A robot's tool flange has a hole in its middle, where the gripper's wires and air are connected. This part fills the hole and carries the connections. It turns with the flange.

- Hole: 17 mm across and 9 mm long, then wider toward the arm. The part must not stand out of the flange's face.
- A screw in the flange's rim ends in a 2 mm pin that points at the axis, 3.3 mm below the face. It must hold the part against turning and pulling.
- Wires: a 12-pin socket insert with a 7 mm body, put in from behind; the gripper's plug screws on with an M8x1 thread, 5 mm long.
- Air: two lines at 5 bar. The gripper has M3 fittings; the arm's hoses end in barbs with 3.1 mm shanks, 3.5 mm long.
- Nothing may leak past into the arm when the flange is splashed.
- 200 a year.

Everything has to fit in a 17 mm circle, so the places of the holes decide the design. The M8 socket sits 3 mm off centre one way. The two air ports sit 4 mm off the other way and 6 mm apart, which leaves about 2 mm of metal between them and the socket.

The plug is turned from aluminium bar, 16.94 mm across and 8.5 mm long, then drilled and tapped in a jig and anodised black. Sunk 0.3 mm, it still ends inside the 9 mm of hole.

An O-ring seals it. Its groove lies near the back, 6.5 mm from the front, because there the socket's hole has narrowed from 8 to 7 mm and 1.2 mm of wall remains under the groove. Beside the M8 thread it would be 0.7. The O-ring seals only the rim. The socket insert has no shoulder to stop it, so it is glued all round into the 3.5 mm of 7 mm hole behind the thread; the glue holds it and keeps water out.

Each air port has 3.5 mm of M3 thread in front, a barb seat of the same depth behind, and a 2.5 mm bore between. A 2 mm deep hole in the side takes the pin.

CAD program (build123d, mm):

```python
"""Bore plug. z = 0 is its front, 0.3 mm below the flange's face; the arm lies toward -z."""

import math
from build123d import *

PILOT_PLAY = 0.06  # off the diameter of a spigot
DOG_D = 2
DOG_L = 1.5
TOOL_BORE = 17
BORE_PLUG_T = 8.5
BORE_PLUG_DOG = 3
PLUG_GROOVE = (15.4, 1.4)
PLUG_SEAL_Z = -6.5
TOOL_SOCKET_AT = (0, 3)
TOOL_SOCKET_THREAD = 8
TOOL_SOCKET_D = 7
TOOL_SOCKET_MOUTH = 5
AIR_PORTS_AT = ((-3, -4), (3, -4))
AIR_THREAD = 3
BARB_D = 3.1
BARB_SEAT = 3.5


def broken(profile):
    """A half section of (r, z) corners; a third number chamfers that corner."""
    out = []
    for before, here, after in zip([profile[-1], *profile], profile, [*profile[1:], profile[0]]):
        if len(here) == 2:
            out.append(here)
            continue
        for other in (before, after):
            share = here[2] / math.dist(here[:2], other[:2])
            out.append((here[0] + (other[0] - here[0]) * share, here[1] + (other[1] - here[1]) * share))
    return out


def turned(profile, plane=Plane.XY, mode=Mode.ADD, rounds=()):
    """Revolves a half section about the plane's normal; rounds: (corner, radius)."""
    with BuildSketch(Plane(plane.origin, x_dir=plane.x_dir, z_dir=-plane.y_dir)) as section:
        with BuildLine():
            Polyline(broken(list(profile)), close=True)
        make_face()
        for corner, radius in rounds:
            fillet(section.vertices().sort_by_distance((*corner, 0))[0], radius)
    revolve(section.sketch, Axis(plane.origin, plane.z_dir), mode=mode)


def drilled(plane, points, d, depth):
    """Holes that go in against the plane's normal."""
    with Locations(plane), Locations(*points):
        Cylinder(d / 2, depth, align=(Align.CENTER, Align.CENTER, Align.MAX), mode=Mode.SUBTRACT)


def facing(z, way=1):
    """A plane at height z that keeps x, and looks up or down."""
    return Plane((0, 0, z), x_dir=(1, 0, 0), z_dir=(0, 0, way))


PLUG_DOG = Plane((0, -TOOL_BORE / 2, -BORE_PLUG_DOG), x_dir=(1, 0, 0), z_dir=(0, -1, 0))  # where a dog-point screw from the flange's rim enters the plug


def bore_plug_section(groove=True):
    r, root, half = (TOOL_BORE - PILOT_PLAY) / 2, PLUG_GROOVE[0] / 2, PLUG_GROOVE[1] / 2
    walls = [(r, PLUG_SEAL_Z - half), (root, PLUG_SEAL_Z - half), (root, PLUG_SEAL_Z + half), (r, PLUG_SEAL_Z + half)]
    return [(0, -BORE_PLUG_T), (r, -BORE_PLUG_T, 0.3), *(walls if groove else []), (r, 0, 0.3), (0, 0)]


AIR_BORE = 2.5

with BuildPart() as part:
    turned(bore_plug_section())
    drilled(Plane.XY, [TOOL_SOCKET_AT], TOOL_SOCKET_D, BORE_PLUG_T)
    drilled(Plane.XY, [TOOL_SOCKET_AT], TOOL_SOCKET_THREAD, TOOL_SOCKET_MOUTH)
    drilled(Plane.XY, AIR_PORTS_AT, AIR_BORE, BORE_PLUG_T)
    drilled(Plane.XY, AIR_PORTS_AT, AIR_THREAD, BARB_SEAT)
    drilled(facing(BARB_SEAT - BORE_PLUG_T), AIR_PORTS_AT, BARB_D, BARB_SEAT)
    drilled(PLUG_DOG, [(0, 0)], DOG_D + 0.05, DOG_L + 0.5)

result = part.part
```
